- Job: half the body of a snake robot's link. A second copy, turned half a turn about the centre line, closes on it at z = 0.
- Datum: rear joint axis (z) at x = 0.
- Rear joint: disc face at z = 28.5, pilot 9.8 x 5 mm, eight M2.5 threads on a 21 mm circle. On some links, four of them also hold a 32 mm hub seated at z = 36.
- The neck behind, 52 mm along z and 56 across, swings 90° each way; its nose passes the axis by 15 mm.
- Servo: 47 mm wide, 34 high, x = 113 to 175. M2.5 threads in its sides at x = 116 and 144, z = ±14. A lead plug, 13 x 6 mm, goes into its top and another into its underside from outside, at x = 144.5, 4.5 mm off the centre line; each stands 6.5 mm out.
- Battery: 62 x 42 x 32 mm, centred at x = 78.2, 2.7 mm padding above and below.
- Board: underside z = 23, centre x = 75, holes 36 x 34 mm. Switch and charging socket near x = 80 need access.
- Leads cross every joint.
- Torque: 8.3 N m at either joint.
- Indoors; 112 a year.

A sculpted shell at 112 a year does not pay for a mould, so it is printed in PA12 with a basic wall of 2.5 mm. The seam lies at z = 0, which lets servo, battery and leads be laid in.

The ear is 30 mm across and 7.5 mm thick. Its counterbores leave 5 mm of nylon round each screw's 3.48 mm shoulder. At 8.3 N m that is 5.7 MPa with eight screws and 11 MPa with four. The holes are reamed to 3.6 mm, so that the whole ring goes in.

An elliptical mouth, 34.5 mm deep, lets the neck behind swing. Ribs hold the battery's ends, and the bulkhead has notches for leads. A 23 mm opening reaches switch and charging socket.

The neck's flanges stand 0.3 mm off the servo, so the screw shoulders seat on metal. A spigot and a socket align the halves, and two screws with nuts close the bulb.

The part in CadQuery (millimetres):

```python
"""Link shell. Half a link: ear, bulb and neck. Two of them, half a turn apart, close on each other."""

import math
import cadquery as cq

LINK = 160
SERVO_W = 47
SERVO_T = 34
CASE_SCREW_X = (-44, -16)
CASE_SCREW_Z = 14
DISC_T = 4.7
DISC_GAP = 0.3
BOLT_CIRCLE = 21
BOLTS = 8
BOLT_SINK = 5.4
FIT_HOLE = 3.6
EAR_SHOULDER = 5
LINK_ROWS = [
    (-18, 38.5, 37, 3.2, 2), (-5, 38.5, 37, 3.2, 2), (8, 38.5, 37, 3.2, 2), (20, 38.5, 37, 3.1, 2),
    (32, 39, 37.8, 2.8, 2), (43, 41.3, 40.7, 2.4, 2), (54, 46, 46, 2, 2), (65, 50.4, 50.4, 2, 2),
    (75, 52.4, 52.4, 2, 2), (84, 52.2, 52.2, 2, 2), (94, 50, 50, 2, 2), (101, 47.5, 47.5, 2, 2),
    (105.8, 45.2, 45.2, 2, 2), (109.2, 42.2, 42.2, 2, 2), (111.3, 38, 38, 2, 2), (112.5, 33, 33, 2, 2),
]
WALL, EAR_WALL, LEAD_IN = 2.5, 1, 0.5
FAR = 70  # reaches past every shell
BULB_END = LINK_ROWS[-1][0]
EAR_D, EAR_HOLE, EAR_OUT, EAR_RUN_OUT = 30, 10, 36, 5.5
EAR_IN = SERVO_W / 2 + DISC_GAP + DISC_T
EAR_SEAT = EAR_IN + EAR_SHOULDER
MOUTH_X, MOUTH_Z = 34.5, 32
FORK_EDGE = [(7, 17.5), (14, 23.5), (24, 31.5), (38, 42)]  # seen along the fork's axis, from the ear outward
NECK_END, NECK_W, NECK_CROWN, NECK_SHOULDER, NECK_EDGE = 148, 52, 28, 18.5, 3
NECK_GAP, CHANNEL_W = 14, 37
NOTCH_X, NOTCH_W = 124, 38
PORT_X, PORT_D, PORT_RIM = 80, 23, 49.8  # the rim's chamfer starts at this height
TIE_X, TIE_Y, TIE_SEAT, TIE_RECESS, TIE_BOSS = 69.5, 40.5, 17.5, 10, 14
TIE_HOLE, NUT_POCKET, NUT_DEPTH = 3.4, 5.8, 2.5  # M3 screw and locknut
LIP_ROUND = 0.4  # a screw's recess leaves the skin at a slant; rounded, its lip is as thick as the thinnest wall that sinters
SPIGOT_D, SPIGOT_H, PRINT_PLAY = 7, 2, 0.3  # the play is on each side
BATTERY_L = 62
BATTERY_W = 42
BATTERY_T = 32
BATTERY_PLAY = 0.8
BATTERY_X = BULB_END - WALL - BATTERY_PLAY - BATTERY_L / 2
PAD_SQUEEZED = 2.7
CRADLE_L = 5
RIB = 2
BULKHEAD_X = BATTERY_X - BATTERY_L / 2 - BATTERY_PLAY - RIB
BOARD_T = 1.6
BOARD_BOSS = 5.5
BOARD_PILOT = 1.7
BOARD_PILOT_DEPTH = 7
CELL_HOLES = (36, 34)
CELL_BOARD_AT = (75, 0, 23)
BAY_Y = 28  # sockets, plugs and leads lie in the bays on both sides of the battery, and face the seam
LEAD_NOTCH, LEAD_SLOT = (8, 8, 2), 14  # in the bulkhead, and in the bulb's end wall
ANCHOR, ANCHOR_Y, ANCHOR_Z, TUNNEL = (3.2, 4, 7), 12, 4, (1.6, 3.2)  # where a lead is tied down in the fork
EYE_X, EYE_Y, EYE_Z = 143, 21.7, 20.6  # and where it is tied down on the neck before it
LEG_HUB = 32


def half_section(x, width, height, top, side, drop=0):
    """The upper half of a shell's outline across x; it reaches `drop` below the split."""
    points = []
    for k in range(17):
        cos, sin = math.cos(k * math.pi / 16), math.sin(k * math.pi / 16)
        power = top * sin**2 + side * cos**2
        radius = (abs(cos / width) ** power + abs(sin / (height + drop)) ** power) ** (-1 / power)
        points.append((radius * cos, radius * sin - drop))
    return (
        cq.Workplane("YZ", origin=(x, 0, 0))
        .spline(points, tangents=[(0, 1), (0, -1)], scale=False)
        .close()
        .val()
    )


def outside(rows):
    return [half_section(*row) for row in rows]


def inside(rows):
    """The same sections, one wall further in; the wall is thicker where it flattens into an ear."""
    sections = []
    for k, (x, width, height, top, side) in enumerate(rows):
        before, after = rows[max(k - 1, 0)], rows[min(k + 1, len(rows) - 1)]
        slope = math.atan2(after[2] - before[2], after[0] - before[0])
        wall = WALL * math.cos(slope)
        width, height = width - wall - EAR_WALL * (side - 2), height - wall - EAR_WALL * (top - 2)
        sections.append(half_section(x + WALL * math.sin(slope), width, height, top, side, drop=1))
    return sections


def fork_mouth(depth=MOUTH_X):
    """What is cut away behind and beside an ear, to let the neck before it swing."""
    r = EAR_D / 2
    beside = (
        cq.Workplane(origin=(0, 0, -1))
        .moveTo(-r, 0)
        .threePointArc((-r * math.sqrt(0.5), r * math.sqrt(0.5)), (0, r))
        .spline(FORK_EDGE, tangents=[(1, 0), (1, 0.75)], includeCurrent=True)
        .lineTo(FORK_EDGE[-1][0], FAR)
        .lineTo(-FAR, FAR)
        .lineTo(-FAR, 0)
        .close()
        .extrude(FAR)
        .mirror("XZ", union=True)
    )
    return (
        cq.Workplane("XZ")
        .ellipse(depth, MOUTH_Z)
        .extrude(FAR, both=True)
        .cut(cq.Workplane(origin=(0, 0, EAR_IN)).circle(r).extrude(FAR))
        .union(beside)
    )


def ear_holes(bolt_hole=FIT_HOLE):
    """Flat, pilot hole and the ring of counterbored holes of an ear whose axis is z."""
    flat = LEG_HUB / 2 + PRINT_PLAY
    holes = (
        cq.Workplane("XZ")
        .polyline([(-flat, EAR_OUT), (flat, EAR_OUT), (LEG_HUB, EAR_OUT + EAR_RUN_OUT), (-LEG_HUB, EAR_OUT + EAR_RUN_OUT)])
        .close()
        .extrude(LEG_HUB, both=True)
    )
    pilot = (
        cq.Workplane("XZ")
        .polyline([
            (0, EAR_IN), (EAR_HOLE / 2 + LEAD_IN, EAR_IN), (EAR_HOLE / 2, EAR_IN + LEAD_IN),
            (EAR_HOLE / 2, EAR_OUT), (0, EAR_OUT),
        ])
        .close()
        .revolve(360, (0, 0), (0, 1))
    )
    bolts = (
        cq.Workplane(origin=(0, 0, EAR_IN))
        .polarArray(BOLT_CIRCLE / 2, 0, 360, BOLTS)
        .circle(bolt_hole / 2)
        .extrude(EAR_SHOULDER)
    )
    sinks = (
        cq.Workplane(origin=(0, 0, EAR_SEAT))
        .polarArray(BOLT_CIRCLE / 2, 0, 360, BOLTS)
        .circle(BOLT_SINK / 2)
        .extrude(EAR_OUT - EAR_SEAT)
    )
    return holes.union(pilot).union(bolts).union(sinks)


def recess_lips(shell, x, y, d):
    """The edges where the two screw recesses at x, +-y leave the skin."""

    def on_lip(edge):
        middle = edge.positionAt(0.5)
        return math.dist((middle.x, abs(middle.y)), (x, y)) < d / 2 + LIP_ROUND

    return shell.edges("%BSPLINE").filter(on_lip)


def board_bosses(at, holes):
    """Four bosses that rise from the top of a board to the shell, each with the pilot for its screw."""
    corners = cq.Workplane(origin=(at[0], at[1], at[2] + BOARD_T)).rarray(*holes, 2, 2)
    pilots = corners.circle(BOARD_PILOT / 2).extrude(BOARD_PILOT_DEPTH)
    corners = cq.Workplane(origin=(at[0], at[1], at[2] + BOARD_T)).rarray(*holes, 2, 2)
    return corners.circle(BOARD_BOSS / 2).extrude(FAR).cut(pilots)


def anchor_at(y):
    """The place of a bridge on the fork's side of the bulkhead; the lead runs along its z."""
    return cq.Location((BULKHEAD_X, y, ANCHOR_Z), (1, 0, 0), 90)


def eye_at(hand):
    """The place of a bridge in the rim of the neck's notch; the lead runs along its z."""
    return cq.Location(cq.Plane((EYE_X, hand * EYE_Y, EYE_Z), (0, hand, 0), (hand, 0, 0)))


def anchor():
    """A cable tie goes under this bridge and round the lead."""
    tunnel = cq.Workplane(origin=(-TUNNEL[0] / 2, 0, 0)).box(TUNNEL[0], ANCHOR[1], TUNNEL[1])
    return cq.Workplane(origin=(-ANCHOR[0] / 2, 0, 0)).box(*ANCHOR).cut(tunnel)


def eye():
    """The tunnel that leaves the same bridge standing in a wall."""
    depth = ANCHOR[0] + TUNNEL[0]
    return (
        cq.Workplane(origin=(-depth / 2, 0, 0))
        .box(depth, ANCHOR[1] + 2 * TUNNEL[0], TUNNEL[1])
        .cut(anchor())
    )


# The seam lies in z = 0
cradle_w, cradle_h = BATTERY_W + 2 * BATTERY_PLAY, BATTERY_T / 2 + PAD_SQUEEZED
cradle_x = BULKHEAD_X + RIB
notches = (
    cq.Workplane("YZ", origin=(BULKHEAD_X, 0, 0))
    .pushPoints([(-BAY_Y, 0), (BAY_Y, 0)])
    .rect(LEAD_NOTCH[0], 2 * LEAD_NOTCH[1])
    .extrude(RIB)
    .edges("|X")
    .fillet(LEAD_NOTCH[2])
)
cradle = cq.Workplane("YZ", origin=(BULKHEAD_X, 0, 0)).rect(2 * FAR, 2 * FAR).extrude(RIB).cut(notches)
for start, length in ((cradle_x, CRADLE_L), (BULB_END - WALL - CRADLE_L, CRADLE_L + WALL)):
    cradle = cradle.union(
        cq.Workplane("YZ", origin=(start, 0, 0))
        .rect(cradle_w + 2 * RIB, 2 * (cradle_h + RIB))
        .rect(cradle_w, 2 * cradle_h)
        .extrude(length)
    )
for y in (ANCHOR_Y, -ANCHOR_Y):
    cradle = cradle.union(cq.Workplane(obj=anchor().val().moved(anchor_at(y))))

tie_bosses = (
    cq.Workplane()
    .pushPoints([(TIE_X, TIE_Y + TIE_BOSS), (TIE_X, -TIE_Y - TIE_BOSS)])
    .slot2D(3 * TIE_BOSS, TIE_BOSS, 90)
    .extrude(FAR, both=True)
)
room = (
    cq.Workplane(obj=cq.Solid.makeLoft(inside(LINK_ROWS)))
    .cut(cq.Workplane(origin=(0, 0, EAR_IN)).circle(EAR_D / 2).extrude(FAR))
    .cut(tie_bosses)
    .cut(cradle)
    .cut(board_bosses(CELL_BOARD_AT, CELL_HOLES))
)

pocket_w, pocket_h = SERVO_W + 2 * PRINT_PLAY, SERVO_T / 2 + PRINT_PLAY
neck = (
    cq.Workplane("YZ", origin=(BULB_END, 0, 0))
    .moveTo(NECK_W / 2, NECK_SHOULDER)
    .threePointArc((0, NECK_CROWN), (-NECK_W / 2, NECK_SHOULDER))
    .lineTo(-NECK_W / 2, NECK_GAP / 2)
    .lineTo(NECK_W / 2, NECK_GAP / 2)
    .close()
    .extrude(NECK_END - BULB_END)
    .edges("|X")
    .edges(">Z")
    .fillet(NECK_EDGE)
    .cut(cq.Workplane("YZ", origin=(BULB_END, 0, 0)).rect(pocket_w, 2 * pocket_h).extrude(NECK_END - BULB_END))
    .edges("|X")
    .edges("<Z")
    .filter(lambda edge: abs(edge.Center().y) < pocket_w / 2 + LEAD_IN)
    .chamfer(LEAD_IN)
    .cut(cq.Workplane(origin=(NECK_END, 0, 0)).ellipse(NECK_END - NOTCH_X, NOTCH_W / 2).extrude(FAR))
    .cut(
        cq.Workplane("XZ")
        .pushPoints([(LINK + x, CASE_SCREW_Z) for x in CASE_SCREW_X])
        .circle(FIT_HOLE / 2)
        .extrude(FAR, both=True)
    )
)
for hand in (1, -1):
    neck = neck.cut(cq.Workplane(obj=eye().val().moved(eye_at(hand))))

crown_rise = NECK_CROWN - NECK_SHOULDER
crown_radius = ((NECK_W / 2) ** 2 + crown_rise**2) / (2 * crown_rise)


def channel(x, length, floor):
    """A stretch of the cable channel: one wall below the neck's crown, flat at the floor."""
    return (
        cq.Workplane("YZ", origin=(x, 0, NECK_CROWN - crown_radius))
        .circle(crown_radius - WALL)
        .extrude(length)
        .intersect(
            cq.Workplane("YZ", origin=(x, 0, floor)).box(CHANNEL_W, FAR, length, centered=(True, False, False))
        )
    )


shell = (
    cq.Workplane(obj=cq.Solid.makeLoft(outside(LINK_ROWS)))
    .cut(room)
    .cut(fork_mouth())
    .cut(ear_holes())
    .union(neck)
)
# Cable channel over the servo, from the notch into the bulb
shell = shell.cut(channel(BULB_END - WALL - 1, WALL + 1, cradle_h + RIB))
shell = shell.cut(  # the leads are laid in through here
    cq.Workplane("YZ", origin=(BULB_END, 0, 0))
    .rect(LEAD_SLOT, 2 * (cradle_h + RIB + 1))
    .extrude(-WALL - CRADLE_L)
)
shell = shell.cut(channel(BULB_END, FAR, pocket_h - 1))
# Opening to the switch and the charging socket
shell = shell.cut(
    cq.Workplane("XZ", origin=(PORT_X, 0, 0))
    .polyline([
        (0, EAR_OUT), (PORT_D / 2, EAR_OUT), (PORT_D / 2, PORT_RIM),
        (PORT_D, PORT_RIM + PORT_D / 2), (0, PORT_RIM + PORT_D / 2),
    ])
    .close()
    .revolve(360, (0, 0), (0, 1))
)
# Screw side: a seat for the head, a spigot. Nut side: a hexagon pocket, a socket for the other half's spigot.
shell = shell.union(
    cq.Workplane(origin=(TIE_X, -TIE_Y, 0))
    .circle(SPIGOT_D / 2)
    .extrude(-SPIGOT_H)
    .faces("<Z")
    .chamfer(LEAD_IN)
)
shell = shell.cut(
    cq.Workplane(origin=(TIE_X, TIE_Y, 0)).circle(SPIGOT_D / 2 + PRINT_PLAY).extrude(SPIGOT_H + 2 * PRINT_PLAY)
)
for y, seat in ((-TIE_Y, TIE_SEAT), (TIE_Y, TIE_SEAT + NUT_DEPTH)):
    shell = shell.cut(cq.Workplane(origin=(TIE_X, y, seat)).circle(TIE_RECESS / 2).extrude(FAR))
    shell = shell.cut(cq.Workplane(origin=(TIE_X, y, -FAR)).circle(TIE_HOLE / 2).extrude(2 * FAR))
shell = shell.cut(
    cq.Workplane(origin=(TIE_X, TIE_Y, TIE_SEAT))
    .polygon(6, NUT_POCKET / math.cos(math.pi / 6))
    .extrude(NUT_DEPTH)
)
shell = recess_lips(shell, TIE_X, TIE_Y, TIE_RECESS).fillet(LIP_ROUND)

result = shell
```
